Design the arm that carries a rear motor of a racing quadcopter, right and left, 600 a year. Datum: the motor axis.

The motor has M3 threads on 16 or 19 mm circles, at 45 degrees to the arm, and a shaft end that needs a 7.5 mm hole. Its inner screws are M3 x 9 and may enter it 3.5 mm at most. Inboard, two plates clamp the arm with M3 screws on its centre line at 103 and 137 mm. The arm runs at 41.5 degrees to straight across and meets its opposite number on the frame's mid-plane, 117.5 mm sideways from the motor. A 7.8 mm sleeve stands 15.2 mm behind the centre line, 122 mm inboard.

A soft guard slips over the outer end. Its catch, 0.7 high and up to 6 wide, sits 12 to 17 mm outboard.

Thrust is 20 N, and the motor should rise no more than 1 mm. The arm may weigh 22 g. It will see crashes. We hold no carbon laminate.

Thickness comes first. At 6 mm the M3 x 9 screws enter the motor 3 mm, inside the limit.

Routed phenolic laminate, 12.8 mm wide, would weigh about 19 g. At the outer clamp screw 9.7 mm of width is left, so 20 x 103 N mm gives 35 MPa against a strength of about 130. Stiffness rules it out: the motor would rise 20 x 103³ / (3 x 8,000 x 230) = 4.0 mm, four times the 1 mm target. A 9.5 mm arm would reach it at about 30 g, and aluminium at 6 mm would weigh 37 g. Both are too heavy. So the arm is routed from bought-in 6 mm carbon-fibre epoxy plate, with half the fibres along the arm. At 50,000 MPa the motor rises 20 x 103³ / (3 x 50,000 x 230) = 0.6 mm, and 13.5 cm³ at 1.6 g/cm³ weighs 21.6 g, inside both limits. The 35 MPa is small against this plate's bending strength of about 500. Carbon conducts and its routed edges cut, so the edges are broken with abrasive paper and the motor wires run in a sleeve. The dust is harmful, so the plate is routed wet or under extraction.

The pad has slots that cover both bolt circles. Beyond it, the tip narrows for the guard, with a tapered window for the catch. The clamp holes are 3.1 mm, so the screws locate the arm. The root is cut parallel to the mid-plane, 0.05 mm short of it. No hole is countersunk, so the arm turned over serves the other side.

The part in CadQuery (millimetres):

```python
"""Rear arm."""

import math
import cadquery as cq

MOTOR_X = 117.5
REAR_SWEEP = -41.5
ARM_T = 6  # carbon-fibre epoxy plate, half its fibres along x
M3_CLEAR = 3.2
ARM_HALF = 6.4
MOTOR_CIRCLES = (16, 19)  # M3 bolt circles of 22xx and 28xx motors
SHAFT_HOLE = 7.5
ARM_TIP = [(-13.2, ARM_HALF, 7), (-7, 11.4, 3.7), (0, 7.4, 3), (6.5, 11.3, 3.7), (10.4, 8.5, 6), (18.8, 4.9, 10), (23.6, 0, 2.5)]
TIP_WINDOW = [(7.2, 0, 1.5), (10.8, 3.3, 3), (17, 2.2, 2)]
REAR_SCREW = 103
CLAMP_PITCH = 34  # on to the inner clamp screw
CLAMP_HOLE = 3.1  # the two screws pilot the arm to 0.2 degrees either way
ROOT_GAP, ROOT_R = 0.05, 1  # left and right roots butt on the centre line


def about_x(half):
    return [*half, *[(x, -y, r) for x, y, r in reversed(half) if y]]


def profile(corners):
    """A closed outline through corners (u, v, radius)."""
    points = [(u, v) for u, v, r in corners]
    sketch = cq.Sketch().polygon([*points, points[0]])
    for u, v, r in corners:
        sketch = sketch.reset().vertices(cq.selectors.NearestToPointSelector((u, v, 0))).fillet(r)
    return sketch.reset()


def arm_outline():
    sweep = math.radians(REAR_SWEEP)
    root = (MOTOR_X - ROOT_GAP) / math.cos(sweep)
    mitre = ARM_HALF * math.tan(sweep)
    return profile([(mitre - root, ARM_HALF, ROOT_R), *about_x(ARM_TIP), (-mitre - root, -ARM_HALF, ROOT_R)])


inner, outer = MOTOR_CIRCLES
window = cq.Workplane("XY").placeSketch(profile(about_x(TIP_WINDOW))).extrude(ARM_T)

result = (
    cq.Workplane("XY")
    .placeSketch(arm_outline())
    .extrude(ARM_T)
    .cut(window)
    .faces(">Z")
    .workplane(origin=(0, 0, 0))
    .hole(SHAFT_HOLE)
    .pushPoints([(-REAR_SCREW, 0), (-REAR_SCREW - CLAMP_PITCH, 0)])
    .hole(CLAMP_HOLE)
    .polarArray((inner + outer) / 4, 45, 360, 4)
    .slot2D((outer - inner) / 2 + M3_CLEAR, M3_CLEAR)
    .cutThruAll()
)
```
